A pipe along each brush of a solar panel washer feeds three fan nozzles, each 0.8 L/min at 3 bar, and must hold surges of 6 bar. Its ends lie in plastic sockets with a 20.4 mm bore, whose floors are 624.6 mm apart. Clamped saddles with rubber seals sit on it at the middle and 210 mm to either side. All three point a nozzle down, and the middle one also brings in the water from above. A plug closes each end: its 2 mm flange lies outside, its O-ring (17.8 mm across in its groove, before it is squeezed) seals in a 17 mm bore 13 mm from the end, and a 3 mm cross pin sits 4.5 mm from the end. The yearly need is 80.

The sockets and the seal bore point to a standard tube of 20 x 1.5 mm. In 6063 it resists water and is light, and 6 bar puts only 3.4 MPa in its wall. Sawn to 620 mm, it leaves room for both plug flanges. Water creeps along the 17 mm bore at about 0.06 m/s, so all three nozzles see the same pressure.

Four 5 mm holes serve the saddles: three below, and one above at the middle. Each end also has a 3.1 mm hole right through for the plug's pin.

Those pin holes would cut the O-ring on its way in. Both mouths are therefore opened to 18.2 mm for 7 mm, wider than the free ring, and a 15° cone beyond the holes then squeezes it into the 17 mm bore. That leaves 0.9 mm of wall at the pin. At 6 bar the plug pushes with 136 N, or 25 MPa on the hole edges.

The model, in FreeCAD:

```python
"""Spray bar. Along Y; the jets leave toward -Z."""

import math
import FreeCAD as App
import Part
from FreeCAD import Vector

BAR_D = 20
BAR_SKIN = 1.5
BAR_L = 620
JET_HOLE = 5
BAR_MOUTH_D, BAR_MOUTH_L, BAR_LEAD_ANGLE = 18.2, 7, 15  # the O-ring passes the pin holes untouched, and a cone then squeezes it
PLUG_PIN_D, PLUG_PIN_Z = 3, -4.5  # a cross pin holds each plug against the water
SADDLE_Y = 210


def turned(*points):
    """A body of revolution about Y from (diameter, y) corners."""
    corners = [Vector(d / 2, y, 0) for d, y in points]
    face = Part.Face(Part.makePolygon(corners + corners[:1]))
    return face.revolve(Vector(0, 0, 0), Vector(0, 1, 0), 360)


def bore(x, y, z, d, depth):
    """A round cutter from a place down along -Z."""
    return Part.makeCylinder(d / 2, depth, Vector(x, y, z - depth))


BAR_BORE = BAR_D - 2 * BAR_SKIN
BAR_LEAD_TO = BAR_MOUTH_L + (BAR_MOUTH_D - BAR_BORE) / 2 / math.tan(math.radians(BAR_LEAD_ANGLE))
BAR_MOUTH = [(BAR_MOUTH_D + 0.6, 0), (BAR_MOUTH_D, -0.3), (BAR_MOUTH_D, -BAR_MOUTH_L), (BAR_BORE, -BAR_LEAD_TO)]

bar = turned(
    (BAR_D, -BAR_L / 2),
    (BAR_D, BAR_L / 2),
    *[(d, BAR_L / 2 + z) for d, z in BAR_MOUTH],
    *[(d, -BAR_L / 2 - z) for d, z in reversed(BAR_MOUTH)],
)

holes = [bore(0, y, 0, JET_HOLE, BAR_D) for y in (-SADDLE_Y, SADDLE_Y)]
holes.append(bore(0, 0, BAR_D, JET_HOLE, 2 * BAR_D))  # the middle one goes through both walls
holes += [bore(0, s * (BAR_L / 2 + PLUG_PIN_Z), BAR_D, PLUG_PIN_D + 0.1, 2 * BAR_D) for s in (-1, 1)]

result = bar.cut(holes)
Part.show(result)
```
